Design the top cover of a bench instrument that must shed spilled buffer. Datum: top surface, on the centre line at the front bulkhead's rear face; x right, y rearward.

The side panels' outer faces are at x ±140 and the rear panel's at y 325; their tops end 2.5 and 3.5 below datum. At the front corners the side panels' bends begin 11.3 below it. M4 screws enter from front and rear at x ±110, 9.5 down. A 3.5 mm foam strip must be squeezed against the bulkhead.

On the cover sit:
- a spindle with an 11.9 mm spigot at (0, 152), carrying 50 N;
- a 16 mm post collar at (122, 275);
- M3 screws at (45, 295.75) and (-40, 243.75);
- an M4 earth stud at (-70, 228).

Two moving parts pass through: a 4 mm shaft at (0, 295.75) that shifts 4 rearward, and an 8 mm knob stem at (-70, 295.75) that shifts 10. Yearly need: 600.

Water runs off a lid that laps outside the walls, so this is a tray turned upside down: 1.5 mm DC01 steel, laser-cut, with four skirts folded down and then powder-coated. The spindle's 12 mm hole must be masked: a coat of 0.06 mm on its wall would narrow it to 11.88 mm, too small for the 11.9 mm spigot.

The side skirts are 11 mm deep and clear the panels by 0.3 mm, which makes the deck 283.6 mm wide. The rear skirt is 16 mm deep, to take its screws. The front skirt stands inside, 2.5 mm behind the bulkhead, and squeezes the 3.5 mm foam by 29%. It is 18 mm deep, but its lower corners are cut away where the side panels' bends begin. Its two 7.1 mm holes take threaded standoffs that set the gap.

The moving parts get round-ended slots: 7 x 12 mm for the shaft, a little larger than the room it sweeps, and 9 x 20 mm for the knob stem, which stops against the slot's rear end. Spills would run through both slots onto the electronics, so a kerb 3 mm high must be glued round them; the hub on the shaft and a flange on the knob roof them over. The folds leave the four corners open, so they must be filled with sealer.

CAD program (build123d, mm):

```python
"""Deck."""

from collections import namedtuple
from math import radians, sin, tan
from build123d import *

UP = (0, 0, 1)
RIGHT = (1, 0, 0)
LEFT = (-1, 0, 0)
BACK = (0, 1, 0)
FORWARD = (0, -1, 0)
CIRCLIP_SHAFT = 16
DRILL_POINT = 0.3  # height of the point in diameters
Thread = namedtuple("Thread", "d pitch")
M3 = Thread(3, 0.5)
M4 = Thread(4, 0.7)
M6 = Thread(6, 1)
PRESSURE_PORT = Thread(4.83, 0.794)  # 10-32 UNF coned port for 1/16 inch capillary
TUBE_STOP = 11
TUBE_POCKET = 1.65
CONE_ANGLE, CONE_TOP = 40, 6.7
CONE_TIP = 2  # the cone ends at its cutter's diameter, just short of the tube's pocket
CLEAR = {M3: 3.4, M4: 4.5, M6: 6.6}
Drilling = namedtuple("Drilling", "at along d depth thread length flat reamed sink coned", defaults=(None, 0, False, False, 0, False))
Turned = namedtuple("Turned", "outside inside holes", defaults=((), ()))  # outlines of (diameter, z[, arc radius])
Flange = namedtuple("Flange", "side height start end holes", defaults=((),))  # holes: (along, height, d)
Sheet = namedtuple("Sheet", "box openings flanges way thickness", defaults=((), 1, 1.5))  # openings: (x, y, d) or (x, y, w, h, r)


def place(origin, z=UP, x=None):
    """A frame at origin whose z points that way."""
    return Location(Plane(origin, x_dir=x or (BACK if abs(Vector(z).X) > 0.99 else Vector(RIGHT) - Vector(z) * Vector(z).X), z_dir=z))


def tap_drill(thread):
    return round((thread.d - thread.pitch) * 20) / 20


def cone_depth(d):
    """How deep in a coned port the seat has this diameter."""
    return CONE_TOP + (tap_drill(PRESSURE_PORT) - d) / 2 / tan(radians(CONE_ANGLE / 2))


def half_section(shape):
    """The sketch that is revolved to give a turned shape."""
    inside = shape.inside or [(0, shape.outside[0][1]), (0, shape.outside[-1][1])]
    loop = [*shape.outside, *reversed(inside), shape.outside[0]]
    with BuildSketch(Plane.XZ) as section:
        with BuildLine():
            for a, b in zip(loop, loop[1:]):
                if len(b) == 3:
                    RadiusArc((a[0] / 2, a[1]), (b[0] / 2, b[1]), -b[2])
                elif a[:2] != b[:2]:
                    Line((a[0] / 2, a[1]), (b[0] / 2, b[1]))
        make_face()
    return section.sketch


def drill(holes):
    """Cuts drilled, reamed, countersunk and tapped holes and ports into the part that is being built."""
    seat = [(CONE_TIP, cone_depth(CONE_TIP)), (TUBE_POCKET, cone_depth(CONE_TIP)), (TUBE_POCKET, TUBE_STOP), (0, TUBE_STOP)]
    for h in holes:
        mouth = [(h.sink, 0), (h.d, (h.sink - h.d) / 2)] if h.sink else [(h.thread.d, 0), (h.thread.d, h.length), (h.d, h.length)] if h.thread else [(h.d, 0)]
        cutter = Turned([*mouth, (h.d, h.depth), *(seat if h.coned else [(0, h.depth + (0 if h.flat else DRILL_POINT * h.d))])])
        add(place(h.at, h.along) * Solid.revolve(half_section(cutter).face(), 360, Axis.Z), mode=Mode.SUBTRACT)


def figures(openings, z=0.0):
    """A sketch of circles (x, y, d) and rectangles (x, y, width, height, corner radius)."""
    with BuildSketch(Plane.XY.offset(z)) as sketch:
        for x, y, *size in openings:
            with Locations((x, y)):
                if len(size) == 1:
                    Circle(size[0] / 2)
                elif not size[2]:
                    Rectangle(*size[:2])
                elif 2 * size[2] == min(size[:2]):
                    SlotOverall(max(size[:2]), min(size[:2]), rotation=90 * (size[1] > size[0]))
                else:
                    RectangleRounded(*size)
    return sketch.sketch


WIDTH, DEPTH = 280, 325
SHEET, BEND_R = 1.5, 1.5
BEND = SHEET + BEND_R
BOWL_Y = 152
POST_X, POST_Y = 122, 275
SKIRT_D = 270
SPINDLE_D = 12
SLEEVE_D = 18
LEVER_RELEASE = -5
MOTOR_ARM, SPRING_ARM, KNOB_ARM = 45, 85, 115
LEVER_PIVOT = (MOTOR_ARM, BOWL_Y + (SKIRT_D + SLEEVE_D) / 2 - 0.25)
SPRING_POST = (LEVER_PIVOT[0] - SPRING_ARM, LEVER_PIVOT[1] - 52)
LEVER_KNOB_D = 8
LEVER_TRAVEL = KNOB_ARM * sin(radians(-LEVER_RELEASE))
DECK_SLOTS = [  # x, y, width, length
    (LEVER_PIVOT[0] - MOTOR_ARM, LEVER_PIVOT[1] + 2, 7, 12),
    (LEVER_PIVOT[0] - KNOB_ARM + 0.2, LEVER_PIVOT[1] + LEVER_TRAVEL / 2 - 1, LEVER_KNOB_D + 1, LEVER_KNOB_D + LEVER_TRAVEL + 2),
]


def deck_slots(rim=0.0):
    return [(x, y, w + 2 * rim, length + 2 * rim, w / 2 + rim) for x, y, w, length in DECK_SLOTS]


EARTHS = [  # the first takes the mains earth, the second the wires to all other panels
    ("Chassis", (70, 300)), ("Chassis", (25, 300)), ("Rear panel", (10, 60)), ("Left panel", (300, 90)), ("Right panel", (300, 110)), ("Deck", (-70, 228)), ("Bulkhead", (-5, 40)),
]
LIP, LIP_NUT, DECK_SKIRT, SEAM = 18, 9.5, 11, 0.3
DECK_HALF, DECK_FRONT, DECK_REAR, REAR_SKIRT = WIDTH / 2 + SEAM + SHEET, 2.5, DEPTH + SHEET, 16
DECK_SPAN, STANDOFF_M4 = (BEND - DECK_HALF, DECK_HALF - BEND), (7.1, DECK_FRONT + SHEET)
DECK_NUTS = (-110, 110)


def earth_holes(panel):
    return [(*at, M4.d) for name, at in EARTHS if name == panel]


DECK_PANEL = Sheet(
    (-DECK_HALF, DECK_HALF, DECK_FRONT, DECK_REAR),
    [
        (0, BOWL_Y, SPINDLE_D), (POST_X, POST_Y, CIRCLIP_SHAFT + 0.2), (*LEVER_PIVOT, CLEAR[M3]), (*SPRING_POST, CLEAR[M3]), *earth_holes("Deck"),
        *deck_slots(),
    ],
    [
        *(Flange(side, DECK_SKIRT, DECK_FRONT + BEND, DECK_REAR - BEND) for side in ("-x", "+x")),
        Flange("-y", LIP, *DECK_SPAN, [*((x, LIP_NUT, STANDOFF_M4[0]) for x in DECK_NUTS), *((x, LIP, 2 * (LIP - DECK_SKIRT)) for x in DECK_SPAN)]),
        Flange("+y", REAR_SKIRT, *DECK_SPAN, [(x, LIP_NUT, CLEAR[M4]) for x in DECK_NUTS]),
    ],
    -1,
)
SIDE_WAYS = {"+x": RIGHT, "-x": LEFT, "+y": BACK, "-y": FORWARD}


def sheet_base(sheet):
    """The corners of what stays flat: x0, x1, y0, y1."""
    bent = [flange.side for flange in sheet.flanges]
    return [edge + sign * BEND * (side in bent) for edge, side, sign in zip(sheet.box, ("-x", "+x", "-y", "+y"), (1, -1, 1, -1))]


def flange_point(sheet, flange, along, height, inset=0.0):
    """A point on a flange's outer face, or inset behind it."""
    edge = sheet.box[("-x", "+x", "-y", "+y").index(flange.side)] - inset * sum(SIDE_WAYS[flange.side])
    return Vector(edge, along, sheet.way * height) if "x" in flange.side else Vector(along, edge, sheet.way * height)


def flange_section(sheet, flange):
    out = Vector(SIDE_WAYS[flange.side])
    plane = Plane(flange_point(sheet, flange, (flange.start + flange.end) / 2, BEND, BEND), x_dir=out, z_dir=out.cross(Vector(0, 0, sheet.way)))
    with BuildSketch(plane) as section:
        Circle(BEND)
        Circle(BEND_R, mode=Mode.SUBTRACT)
        Rectangle(BEND, BEND, align=(Align.MIN, Align.MAX), mode=Mode.INTERSECT)
        with Locations((BEND_R, 0)):
            Rectangle(SHEET, flange.height - BEND, align=(Align.MIN, Align.MIN))
    return section.sketch


sheet = DECK_PANEL

x0, x1, y0, y1 = sheet_base(sheet)
with BuildPart() as panel:
    extrude(figures([((x0 + x1) / 2, (y0 + y1) / 2, x1 - x0, y1 - y0, 0 if sheet.flanges else 1)]), sheet.way * sheet.thickness)
    if sheet.openings:
        extrude(figures(sheet.openings), sheet.way * sheet.thickness, mode=Mode.SUBTRACT)
    for flange in sheet.flanges:
        extrude(flange_section(sheet, flange), (flange.end - flange.start) / 2, both=True)
        drill(Drilling(flange_point(sheet, flange, along, height), -Vector(SIDE_WAYS[flange.side]), d, SHEET, flat=True) for along, height, d in flange.holes)

result = panel.part
```
